- Hangs a vertical ball screw from the top of a robot's column and carries its motor.
- Datum: middle of the column's front face, at its top; x runs backward.
- Column top: 128 deep, 180 wide. M8 threads at x 38 and 100, y ±60; 10 mm dowels at x 69, y ±70; 40 mm cable hole at x 68.
- Screw axis: x -26. Two bearings 20 x 47 x 14, clamped from above by a motor mount with a 2.5 mm spigot and 0.5 mm shim. Mount: 80 mm square, four M6 on a 90 mm circle.
- From below: M6 rubber buffer at x -50, y -36.
- M4 threads for covers: front face at x -64, y ±30, 12 up; side y -90 at x -30 and 70, and rear at y -70, all 20 up.
- Thrust: 4000 N peak. 60 a year.

The screw hangs 26 mm in front of the column, so this plate is a bracket as well as a bearing housing. I mill it from 6061 plate in two set-ups, drill the sides in a jig and anodise it.

Thickness follows from the bearings. The pair takes 28 mm, shim and spigot 3, and a shoulder below 4: together 35 mm. The hanging load rests on that shoulder; 4000 N over π x 47 x 4 mm² is 7 MPa. The bore under it is 41 mm, so it touches only the outer ring.

At the column's front edge the moment is 4000 x 26 = 104 N m, about 3 MPa in a full 180 x 35 section. Four M8 screws, sunk 12 mm, hold the plate, and two dowels keep the screw parallel to its rails. The outline follows the column, with 14 mm rear corners, and runs forward to x -64 to meet the front cover.

The model, in build123d:

```python
"""Z bearing plate."""

import math
from collections import namedtuple
from build123d import *

def pair(half, middle=0):
    return (middle - half, middle + half)


def grid(first, second):
    return [(a, b) for a in first for b in second]


def ring(circle, count, start=45, middle=(0, 0)):
    turns = [math.radians(start + 360 * k / count) for k in range(count)]
    return [(middle[0] + circle / 2 * math.cos(t), middle[1] + circle / 2 * math.sin(t)) for t in turns]


CLEAR = {3: 3.4, 4: 4.5, 5: 5.5, 6: 6.6, 8: 9, 10: 11, 12: 13.5, 16: 17.5}
SINK = {3: 6.5, 4: 8.5, 5: 9.5, 6: 11, 8: 14.5}
LEAD_IN = 0.5
PLATE_BEND = 8
Servo = namedtuple("Servo", "frame flange pilot circle bolt shaft reach length key")
Z_SERVO = Servo(80, 8, 70, 90, 6, 19, 35, 150, 0)
B6204 = (20, 47, 14)
COLUMN_L = 128
COLUMN_W = 180
COLUMN_H = 857
COLUMN_WALL = 6
TOP_T = 15
FOOT_T, FOOT_X = 19.5, (-64, 173)  # the plate under the column's foot: thickness, and its ends in x
DOWEL_D = 10
COLUMN_WAY = (68, 0)
Z_AXIS_X = -26
Z_STOP_SPOT = (-50, -36)
HEAD_PLATE_Z, HEAD_PLATE_T, Z_SHOULDER = COLUMN_H + TOP_T, 35, 4
TOP_BOLTS, TOP_DOWELS = grid((38, 100), pair(60)), grid([69], pair(70))
Z_STRIP_YS, Z_STRIP_ZS = pair(30), (-FOOT_T / 2, HEAD_PLATE_Z + 12)
CAP_BOLT_Z, CAP_FRONT_XS, CAP_SIDE_Y = 20, (-30, 70), -70
WAY = {"+x": (1, 0, 0), "-x": (-1, 0, 0), "+y": (0, 1, 0), "-y": (0, -1, 0), "+z": (0, 0, 1), "-z": (0, 0, -1)}
CENTRE, CUT = [(0, 0)], Mode.SUBTRACT
UNDER = (Align.CENTER, Align.CENTER, Align.MAX)


def spots(way, level, points=CENTRE):
    """Places on the face at level that looks along way; each point gives the other two of x, y and z."""
    k = "xyz".index(way[1])
    return [Plane((*p[:k], level, *p[k:]), z_dir=WAY[way]).location for p in points]


def holes(way, level, points, d, depth):
    """Holes into the face at level; those of 4 and 6 mm are tapped, and the 10 mm dowel holes reamed."""
    with Locations(*spots(way, level, points)):
        Cylinder(d / 2, depth, align=UNDER, mode=CUT)


def sunk(way, level, points, bolt, depth, sink):
    """Clearance holes with counterbores."""
    holes(way, level, points, CLEAR[bolt], depth)
    holes(way, level, points, SINK[bolt], sink)


def seat(way, level, at, d, depth):
    """A bored seat with its lead-in."""
    holes(way, level, [at], d, depth)
    with Locations(*spots(way, level, [at])):
        Cone(d / 2 - LEAD_IN, d / 2 + LEAD_IN, 2 * LEAD_IN, align=UNDER, mode=CUT)


def outline(corners, plane=Plane.XY):
    """A sketch through corners (a, b), or (a, b, radius) where one is rounded."""
    points, runs = [Vector(*c[:2]) for c in corners], []
    for k, corner in enumerate(corners):
        here = points[k]
        if len(corner) < 3 or not corner[2]:
            runs.append([here])
            continue
        back, on = (points[k - 1] - here).normalized(), (points[(k + 1) % len(points)] - here).normalized()
        half, r = math.radians(back.get_angle(on)) / 2, corner[2]
        runs.append([here + back * r / math.tan(half), here + (back + on).normalized() * (r / math.sin(half) - r), here + on * r / math.tan(half)])
    with BuildSketch(plane) as sketch:
        with BuildLine():
            for before, run in zip(runs[-1:] + runs, runs):
                if (run[0] - before[-1]).length > 1e-6:
                    Line(before[-1], run[0])
                if len(run) > 1:
                    ThreePointArc(*run)
        make_face()
    return sketch.sketch


def prism(axis, span, corners, mode=Mode.ADD):
    """An outline in the other two of x, y and z, extruded along axis."""
    plane = {"x": Plane.YZ.offset(span[0]), "y": Plane.XZ.offset(-span[0]), "z": Plane.XY.offset(span[0])}[axis]
    extrude(outline(corners, plane), span[1] - span[0], dir=WAY["+" + axis], mode=mode)


def motor_bolts(servo, middle=(0, 0)):
    return ring(servo.circle, 4, 45, middle)


def column_plan(left):
    half, corner = COLUMN_W / 2, PLATE_BEND + COLUMN_WALL
    return [(left, -half), (COLUMN_L, -half, corner), (COLUMN_L, half, corner), (left, half)]


at, top = (Z_AXIS_X, 0), HEAD_PLATE_T
with BuildPart() as part:
    prism("z", (0, top), column_plan(FOOT_X[0]))
    seat("+z", top, at, B6204[1], top - Z_SHOULDER)
    holes("+z", top, [at], B6204[1] - 6, top)
    holes("+z", top, [COLUMN_WAY], 40, top)
    holes("+z", top, motor_bolts(Z_SERVO, at), 6, 14)
    sunk("+z", top, TOP_BOLTS, 8, top, 12)
    holes("+z", top, TOP_DOWELS, DOWEL_D, top)
    holes("-z", 0, [Z_STOP_SPOT], 6, 14)
    holes("-x", FOOT_X[0], grid(Z_STRIP_YS, [Z_STRIP_ZS[1] - HEAD_PLATE_Z]), 4, 10)
    holes("-y", -COLUMN_W / 2, grid(CAP_FRONT_XS, [CAP_BOLT_Z]), 4, 10)
    holes("+x", COLUMN_L, [(CAP_SIDE_Y, CAP_BOLT_Z)], 4, 10)

result = part.part
```
